- Front leg of an engine stand. It swings up for storage, through 101.5 degrees.
- Datum: the pivot, an M12 bolt across a channel 52 mm wide inside. The channel's floor is 38.5 mm below the pivot.
- Lock: a 12 mm pin through channel and leg, 118 mm from the pivot when down and 52 mm along the leg when up.
- On the channel's floor, 83 mm ahead, sits a caster's nut on a 24 mm washer. The stem stands 20 mm above the floor.
- Front end: a bracket plate, 175 wide and 75 high, is welded on, its rear face 512 mm ahead. Its top edge is bent forward at 10 mm outside radius, so only the lower 65 mm is flat.
- Load when down: 1,800 N up, 572 mm ahead of the pivot.
- 3,000 a year, in oily workshops.

The lock pin sees 1,800 × 572 / 118 = 8.7 kN, and the leg bends as a cantilever from it. A 50 × 75 × 3 mm box tube in S355, on edge, fits the channel with 1 mm each side and 1 mm underneath, and matches the bracket's height. The bracket's bend leaves a gap of 3 to 10 mm at the tube's top wall, but the joint doesn't need a weld there: the two side welds alone, 60 mm long with a 2 mm throat, see 1,800 N × 60 mm / 2,400 mm³ = 45 MPa.

The caster's nut stands in the way of the lowered leg, so the bottom wall has a 35 mm hole there. That is the weakest section: 6,900 N × 83 mm over about 8,400 mm³ is 68 MPa, which is comfortable.

Behind the pivot the tube runs on 17 mm at mid-height. Cut square, its lower corner would swing at 41 mm radius and hit the floor at 38.5. A 20 degree mitre shortens that side and lets it pass. The tube is sawn, and its 12.5 mm pivot and lock holes are drilled in a jig.

CAD program (FreeCAD, mm):

```python
"""Leg, standing on its tail: z runs ahead from the pivot, and -Y is the underside when the leg is down."""

import FreeCAD as App
import Part
from FreeCAD import Vector

TUBE_W, TUBE_H, TUBE_R = 50, 75, 5
TUBE_WALL = 3
PIN_HOLE = 12.5
EAR_AT = 52
NOSE_AT = 118
LEG_L = 512
LEG_TAIL, TAIL_MITRE = 17, 20  # the mitre swings clear of the channel's floor
CLEAR_D, CLEAR_AT = 35, 83  # this hole clears the small caster's nut


def rounded_bar(width, height, radius):
    bar = Part.makeBox(width, height, LEG_L + TUBE_H, Vector(-width / 2, -height / 2, -TUBE_H))
    upright = [e for e in bar.Edges if abs(e.tangentAt(e.FirstParameter).z) > 0.5]
    return bar.makeFillet(radius, upright)


def box_section():
    bore = rounded_bar(TUBE_W - 2 * TUBE_WALL, TUBE_H - 2 * TUBE_WALL, TUBE_R - TUBE_WALL)
    return rounded_bar(TUBE_W, TUBE_H, TUBE_R).cut(bore)


tail = Part.makeBox(2 * TUBE_H, 2 * TUBE_H, 2 * TUBE_H, Vector(-TUBE_H, -TUBE_H, -2 * TUBE_H))
tail.rotate(Vector(0, 0, 0), Vector(1, 0, 0), -TAIL_MITRE)
tail.translate(Vector(0, 0, -LEG_TAIL))

pin_holes = [
    Part.makeCylinder(PIN_HOLE / 2, 2 * TUBE_W, Vector(-TUBE_W, 0, at), Vector(1, 0, 0))
    for at in (0, EAR_AT, NOSE_AT)
]
clearance = Part.makeCylinder(
    CLEAR_D / 2, TUBE_WALL, Vector(0, -TUBE_H / 2, CLEAR_AT), Vector(0, 1, 0)
)

leg = box_section().cut(tail)
for pin_hole in pin_holes:
    leg = leg.cut(pin_hole)
leg = leg.cut(clearance)

result = leg
Part.show(result)
```
